A figure's trunk bows and leans about two axes that cross at one point. This part joins the fixed side of that joint to the moving one. Datum: the crossing point; x sideways, y backward, z up.
- Fixed cheeks stand at x = ±21 mm. The trunk's fork has cheeks at y = ±20 mm.
- Four bought shoulder screws lie on the two axes. Shoulders are 12 mm across and 10 mm long, threads M10 x 10 mm. Their heads bear 30.7 mm out in x and 29.7 mm in y.
- The fork carries a soft round buffer, 14 mm across, along y at z = 36 mm. The part must meet it at 12° of lean to either side.
- The fork closes overhead at z = 46 mm.
- Loads: 1.3 kN up or down through the pivots; 1.0 kN on the buffer.
- Three a year.

Working in from the screw heads by one shoulder length puts the faces at ±20.7 and ±19.7 mm. The block is therefore 41.4 x 39.4 mm and runs 0.3 mm clear of every cheek. I mill it from 7075-T6, which gives the M10 threads a strong seat.

The holes are 14.5 mm deep. The sideways pair ends 6.2 mm from the centre, just outside the 5 mm radius of the other pair, so they never meet.

Above the pivots, two horns rise to z = 37 mm on either side of the buffer. Their inner faces slope by 12°, so at full lean the buffer lands flat along the horn. Each horn is 8.9 mm thick at its root: 1.0 kN × 12 mm over 520 mm³ gives 23 MPa. The corners between them have a 5.2 mm radius, for a long 10 mm cutter.

The model, in build123d:

```python
"""Waist cross."""

import math
from collections import namedtuple
from build123d import *

def polar(radius, angle, centre=(0, 0)):
    return (centre[0] + radius * math.cos(math.radians(angle)), centre[1] + radius * math.sin(math.radians(angle)))


def pair(*points):
    """The points, then their mirror images in reverse: a symmetric outline or hole pattern from its half."""
    return [*points, *((-p[0], *p[1:]) for p in reversed(points) if p[0])]


PITCH = {2: 0.4, 3: 0.5, 4: 0.7, 5: 0.8, 6: 1, 8: 1.25, 10: 1.5, 16: 1.5}
SHOULDER = {4: (3, 4, 7, 2.5), 5: (4, 5, 8, 2.5), 6: (5, 7, 10, 3), 8: (6, 9, 12, 4), 12: (10, 10, 17, 5)}  # thread, its length, head, head height
Bearing = namedtuple("Bearing", "code bore outside width flange lip shoulder cheek shim", defaults=(0,) * 5)  # the shoulder that carries it, the plate it sits in, its shim's outside
F6901 = Bearing("F6901ZZ", 12, 24, 6, 26.5, 1.5, 10, 8, 18)
SHIM = 0.2
UPRIGHT_X = (21, 29)
FORK_Y = (20, 28)
CROSS = (2 * (UPRIGHT_X[0] - 0.5 + SHIM), 2 * (FORK_Y[0] - 0.5 + SHIM))
WAIST_ROLL = (-12, 12)
WAIST_STOP, WAIST_BUFFER = 36, (8, 14, 2 * FORK_Y[0])  # the roll ends on a buffer in the fork, that far above the axis: 1030 N, 3.3 MPa
DEEP_CORNER = 5.2  # inside corners that a long 10 mm cutter leaves
X, Y, Z = Vector(1, 0, 0), Vector(0, 1, 0), Vector(0, 0, 1)
WAY = {"X": X, "Y": Y, "Z": Z}


def across(axis, at):
    """The sketch plane square to an axis. Its coordinates are y, z (X), x, z (Y) or x, y (Z)."""
    return {"X": Plane.YZ.offset(at), "Y": Plane.XZ.offset(-at), "Z": Plane.XY.offset(at)}[axis]


def outline(points):
    """A face through corners (u, v) or (u, v, radius)."""
    ends = []
    for before, here, after in zip([points[-1], *points], points, [*points[1:], points[0]]):
        p, radius = Vector(*here[:2]), here[2] if len(here) > 2 else 0
        a, b = (Vector(*before[:2]) - p).normalized(), (Vector(*after[:2]) - p).normalized()
        half = math.acos(max(-1, min(1, a.dot(b)))) / 2
        back = radius / math.tan(half)
        ends.append([p + a * back, p + (a + b).normalized() * (radius / math.sin(half) - radius), p + b * back] if radius else [p])
    edges = []
    for corner, following in zip(ends, [*ends[1:], ends[0]]):
        if len(corner) == 3:
            edges.append(Edge.make_three_point_arc(*corner))
        if (following[0] - corner[-1]).length > 1e-6:
            edges.append(Edge.make_line(corner[-1], following[0]))
    return Face(Wire(edges))


def disc(u, v, diameter):
    return Face(Wire.make_circle(diameter / 2, Plane((u, v, 0))))


def bar(axis, start, end, shape):
    """The solid that a face or a list of corners sweeps along an axis."""
    return Solid.extrude(across(axis, start) * (shape if isinstance(shape, Face) else outline(shape)), WAY[axis] * (end - start))


def pad(axis, start, end, *shapes):
    """Extrudes sketches along an axis and adds them to the part in hand."""
    add([bar(axis, start, end, shape) for shape in shapes])


def pocket(axis, start, end, *shapes):
    add([bar(axis, start, end, shape) for shape in shapes], mode=Mode.SUBTRACT)


def holes(axis, start, end, diameter, spots):
    pocket(axis, start, end, *(disc(*spot[:2], diameter) for spot in spots))


def cross(width, depth, height, size, reach, buffer, swing):
    """The block of a cross joint, tapped on four sides for shoulder screws. The fork's buffer, at z = reach, swings between its two horns."""
    inner, deep = SHOULDER[size][0], SHOULDER[size][1] + 3 * PITCH[SHOULDER[size][0]]
    way, (cos, sin) = math.copysign(1, reach), polar(1, swing)
    tip, root = (((buffer[1] / 2 + abs(z) * sin) / cos, z) for z in (reach + way, reach - way * buffer[1]))
    with BuildPart() as block:
        pad("Y", -depth / 2, depth / 2, pair((width / 2, -way * height / 2, 2), (width / 2, tip[1]), tip, (*root, DEEP_CORNER)))
        for side in (1, -1):
            holes("X", side * width / 2, side * (width / 2 - deep), inner, [(0, 0)])
            holes("Y", side * depth / 2, side * (depth / 2 - deep), inner, [(0, 0)])
    return block.part


result = cross(*CROSS, 22, F6901.bore, WAIST_STOP, WAIST_BUFFER, WAIST_ROLL[1])
```
